The user sets this clamp's opening by hand with a screw in the handle's tail. Measure from the centre of the ball foot that it pushes, along the axis toward the user.

The ball is 13.4 mm across, hardened steel, and swivels against the screw's end under 2.9 kN. The screw runs in a fixed M10 × 1.5 bush 11.5 mm long. The bush's outer face is 17 mm from the ball's centre at the widest setting and 56.6 mm at the tightest. At least 10 mm of thread should be engaged at the widest setting, and the whole bush at the tightest. The tail round the bush is 15.6 mm across.

It is turned with finger and thumb, often in gloves, with no load on it. Spatter and grit are about. We need 12,000 a year.

Headed wire with a rolled thread suits this shape and number: 23MnB4, hardened to 38 HRC and blackened.

The ball would dent a flat end, so the end is dished to 7.5 mm radius, a little wider than the ball's 6.7. That cuts the contact pressure about 4.5 times, to roughly 1.2 GPa.

The thread starts 6.7 mm from the ball's centre, which leaves 10.3 mm in the bush at the widest setting. It ends at 56.75 mm, just past the bush's face at the tightest. In the core, 2.9 kN over 52 mm² is only 56 MPa.

Beyond the thread a plain 9 mm stem, the size of the wire, runs into a cone and a knurled knob. The knob is 17.5 mm across, a little more than the tail, so that gloved fingers find it.

CAD program (FreeCAD, mm):

```python
"""Adjusting screw."""

import FreeCAD as App
import Part
from FreeCAD import Vector

FOOT_D = 13.4
THREAD, PITCH = 10, 1.5
NOSE_D, NOSE, DISH_R = 8.5, 5.7, 7.5  # its broad end is dished for the foot
KNOB_D, KNOB_CONE, KNOB, KNOB_END = 17.5, 59, 62.5, 67.5  # the knurled knob
STEM = 9  # the wire that the thread is rolled on
THREAD_START, THREAD_END = NOSE + 1, KNOB_CONE - 1.5 * PITCH
SCREW = [(0, NOSE, 0), (NOSE_D / 2, NOSE, 0.2), (THREAD / 2, THREAD_START, 0), (THREAD / 2, THREAD_END, 0), (STEM / 2, THREAD_END, 0),
         (STEM / 2, KNOB_CONE, 1), (KNOB_D / 2, KNOB, 0.5), (KNOB_D / 2, KNOB_END, 1.2), (0, KNOB_END, 0)]


def turned(profile):
    """A piece about z from its corners (r, z, radius)."""
    points = [Vector(r, 0, z) for r, z, _ in profile]
    face = Part.Face(Part.makePolygon(points + points[:1]))
    piece = face.revolve(Vector(0, 0, 0), Vector(0, 0, 1), 360)
    for _, z, radius in profile:
        if radius:
            centre = Vector(0, 0, z)
            edge = min(piece.Edges, key=lambda e: e.CenterOfMass.distanceToPoint(centre))
            piece = piece.makeFillet(radius, [edge])
    return piece


dish = Part.makeSphere(DISH_R, Vector(0, 0, FOOT_D / 2 - DISH_R))
screw = turned(SCREW).cut(dish)

result = screw
Part.show(result)
```
